- Rear half of a touchscreen's housing. It joins the head to its neck and holds a computer and a speaker. 200 a year.
- Datum: the screen's face; u across, v up from the head's middle, depth d behind the face, mm.
- Front half: ends at d 50 with an outline 171 wide, v −135 to 140. Its M3 inserts face back at d 12: (±76.5, 95) and (±76.5, −85).
- Neck: flat seat at d 60, 93 wide, v −129 to −29, M4 threads at (±24, −62) and (±24, −98), cables through a 25 wide hole round v −79.
- Computer board: 100 x 72 at v 25, holes 90 x 62 apart, 8 W of heat; parts may stand 14 forward of it.
- Speaker: 40 diameter at v 98, facing back.
- Load: 200 N pushed against the screen at v 100.
- Wiped with disinfectant; no screws visible from the front.

This is a shallow tray with many small features on its inner face, which a mould makes in one shot; milling or printing each post would cost more every time. PC-ABS is tough, but many hospital disinfectants, such as those with quaternary ammonium, crack ordinary grades where screws keep them under stress. The order must name a grade that its maker rates for the disinfectants in use.

The tray is 10 mm deep and narrows toward the back, which gives it draft. Its floor is 4 mm thick, as it carries the head: the push at v 100 tips the head about the seat's upper edge and pulls the lowest two neck screws with about 150 N each.

The inserts lie deep in the front half, so four hollow towers reach 44 mm up to them. Screws drop in from behind and clamp a 3 mm floor at each tower's tip. Walls of about 1.5 mm and 1 degree of draft inside and out let the towers leave the tool without sink marks. They stand near the sloping sides, so the back is still 165 mm wide at d 60, which leaves 2 mm of wall beside each hollow. At 158 mm, each tower would bulge up to 1.6 mm out of the wall, and its hollow would break 1.4 mm through the edge of the back.

Four posts of 8 mm hold the board on thread-forming screws. A low ring centres the speaker. Behind both are rows of 2.5 mm slots, for sound and for heat. A 25 x 44 mm opening passes the cables.

CAD program (FreeCAD, mm):

```python
"""Head back. x is u and y is v; z points forward out of the screen, so z = -d."""

import math
import FreeCAD as App
import Part
from FreeCAD import Vector

SIDES = (1, -1)  # toward +u, then toward -u
DOWN = Vector(0, 0, -1)
CLEAR = {3: 3.4, 4: 4.5, 5: 5.5, 6: 6.6, 8: 9}


def four(x, y):
    return [(sx * x, sy * y) for sy in (-1, 1) for sx in SIDES]


def around(centres, pattern):
    return [(x + u, y + v) for x, y in centres for u, v in pattern]


def tan(angle):
    return math.tan(math.radians(angle))


DRAFT = 1
BOARD_EDGE = 5


def board_holes(size):
    return four(size[0] / 2 - BOARD_EDGE, size[1] / 2 - BOARD_EDGE)


NECK_WAY = 25
NECK_BOLTS = [(s * 24, v) for v in (-62, -98) for s in SIDES]
HEAD_T = 2.5
HEAD_SEAM = 50
HEAD_DEEP = 60
HEAD_ROWS = [(0, 83, 124, -124, 15, 15), (3, 84.5, 127, -126, 17, 17), (HEAD_SEAM, 85.5, 140, -135, 18, 26)]  # depth, half width, top, bottom, corner radii
BACK_ROWS = [HEAD_ROWS[-1], (HEAD_DEEP, 82.5, 134, -130, 14, 22)]  # wide enough to leave 2 mm beside the towers' hollows
HEAD_SCREWS = [(s * 76.5, v) for v in (95, -85) for s in SIDES]
HEAD_BACK_T = 4
HEAD_BOSS = 12
TOWER_FLOOR = 3
SBC, SBC_V, SBC_POST, SPEAKER_V, SPEAKER_D = (100, 72), 25, 8, 98, 40


def lifted(points, z):
    return [Vector(x, y, z) for x, y in points]


def outline(corners, z):
    """A closed wire of arcs (x, y, radius, start, end), joined by straight lines."""
    arcs = [Part.makeCircle(r, Vector(x, y, z), Vector(0, 0, 1), start, end) for x, y, r, start, end in corners]
    edges = []
    for arc, following in zip(arcs, arcs[1:] + arcs[:1]):
        edges += [arc, Part.makeLine(arc.Vertexes[-1].Point, following.Vertexes[0].Point)]
    return Part.Wire(edges)


def rounded(half, top, bottom, top_r, bottom_r, z=0):
    return outline([
        (half - top_r, top - top_r, top_r, 0, 90),
        (top_r - half, top - top_r, top_r, 90, 180),
        (bottom_r - half, bottom + bottom_r, bottom_r, 180, 270),
        (half - bottom_r, bottom + bottom_r, bottom_r, 270, 360),
    ], z)


def slot(x, y, length, width):
    r = width / 2
    reach = length / 2 - r
    return outline([(x, y + reach, r, 0, 180), (x, y - reach, r, 180, 360)], 0)


def screw_wells(places, d, depth):
    """The drafted hollows in which screw heads sit."""
    return [Part.makeCone(d / 2, d / 2 + depth * tan(DRAFT), depth, place, DOWN) for place in places]


def head_body(rows, wall=0):
    sections = []
    for depth, half, top, bottom, top_r, bottom_r in rows:
        sections.append(rounded(half - wall, top - wall, bottom + wall, top_r - wall, bottom_r - wall, -depth))
    return Part.makeLoft(sections, True, True)


SBC_SCREWS = around([(0, SBC_V)], board_holes(SBC))
BACK_FLOOR = HEAD_BACK_T - HEAD_DEEP


def back_room():
    return head_body([(HEAD_SEAM, *BACK_ROWS[0][1:]), (-BACK_FLOOR, *BACK_ROWS[1][1:])], HEAD_T + 0.5)


def tower_wells():
    return screw_wells(lifted(HEAD_SCREWS, -HEAD_BOSS - TOWER_FLOOR), 6.2, HEAD_DEEP)


outside, room, wells = head_body(BACK_ROWS), back_room(), tower_wells()
tower = HEAD_SEAM - HEAD_BOSS

added = [
    Part.makeCone(4.6, 4.6 + (tower + 8) * tan(DRAFT), tower + 8, p, DOWN)
    for p in lifted(HEAD_SCREWS, -HEAD_BOSS)
]
added += [Part.makeCone(3.2, 3, SBC_POST, p) for p in lifted(SBC_SCREWS, BACK_FLOOR)]
speaker = Vector(0, SPEAKER_V, BACK_FLOOR)
ring = Part.makeCylinder(SPEAKER_D / 2 + 2, 2.5, speaker)
added.append(ring.cut(Part.makeCylinder(SPEAKER_D / 2 + 0.15, 2.5, speaker)))
back = outside.cut(room).multiFuse(added).removeSplitter()

holes = [
    Part.makeCylinder(2.3 / 2, SBC_POST + 1, p, DOWN)
    for p in lifted(SBC_SCREWS, BACK_FLOOR + SBC_POST)
]
holes += [Part.makeCylinder(CLEAR[3] / 2, HEAD_DEEP, p, DOWN) for p in lifted(HEAD_SCREWS, 0)]
holes += [Part.makeCylinder(CLEAR[4] / 2, HEAD_DEEP, p, DOWN) for p in lifted(NECK_BOLTS, 0)]
openings = [rounded(NECK_WAY / 2, -79 + 22, -79 - 22, 6, 6)]  # cable way
for v in (SPEAKER_V, SBC_V):  # grille and vents
    openings += [slot(6 * i, v, 24, 2.5) for i in range(-2, 3)]
holes += [Part.Face(wire).extrude(DOWN * HEAD_DEEP) for wire in openings]
back = back.cut(holes).cut(wells).removeSplitter()

result = back
Part.show(result)
```
